The filler cap of a 20 litre spray tank is opened at every refill, and this part seals it against pesticides, solvents and liquid fertiliser while the drone tilts and shakes. Above its thread the cap has a plain bore of 105 mm that ends at a flat roof; the tank's flat rim below it has a 92.5 mm opening and is 104.4 mm across, and the closed cap leaves 1.6 mm between roof and rim. The seal must stay in the cap when that is unscrewed, a breather in the cap keeps the tank near air pressure, and 20,000 are needed a year.

Solvents in crop sprays swell ordinary rubber, so I accept the price of FKM here.

It is 2 mm thick, and the gap of 1.6 mm asks for a squeeze of 20%. With little pressure in the tank, that would be enough to follow small faults in the rim, but a hand can't reach it. The flat rim bears on 1,840 mm², and solid FKM of 70 Shore A needs at least 1.5 MPa there: 2.8 kN, or nearly 60 N·m on the cap at a friction of 0.2. The 10 N·m that a hand gives would press the ring by less than 0.1 mm there. So I ask the tank's designer for a raised land on the rim, 1 mm wide, 0.5 mm high and 98.5 mm across at its middle, which about 500 N, or 10 N·m on the cap, press 0.2 mm into the ring. The cap then closes at 2.3 mm over the flat rim instead of 1.6 mm, about a quarter of a turn sooner. The ring itself stays flat.

The outside is 105.8 mm, 0.8 mm more than the cap's bore. The ring grips the bore and stays up when the cap comes off, without glue that solvents could loosen. The inside is cut to 92.5 mm, the same as the opening, so the ring covers the rim right to its inner edge; during filling it is off the tank with the cap. The rim is still flat and bears on nearly 6 mm of its width; the land will bear on 1 mm, in the middle of that.

A flat ring needs no mould: a steel-rule die cuts it from sheet.

The part in CadQuery (millimetres):

```python
"""Cap gasket."""

import cadquery as cq

TANK_WALL = 2.5
NECK_D = 100
CAP_THREAD = 108
CAP_PITCH = 3
CAP_SEAL = 2


def ring(bore, d, height):
    return cq.Workplane("XY").circle(d / 2).circle(bore / 2).extrude(height)


CAP_GASKET = (NECK_D - 3 * TANK_WALL, CAP_THREAD - CAP_PITCH + 0.8, CAP_SEAL)

result = ring(*CAP_GASKET)
```
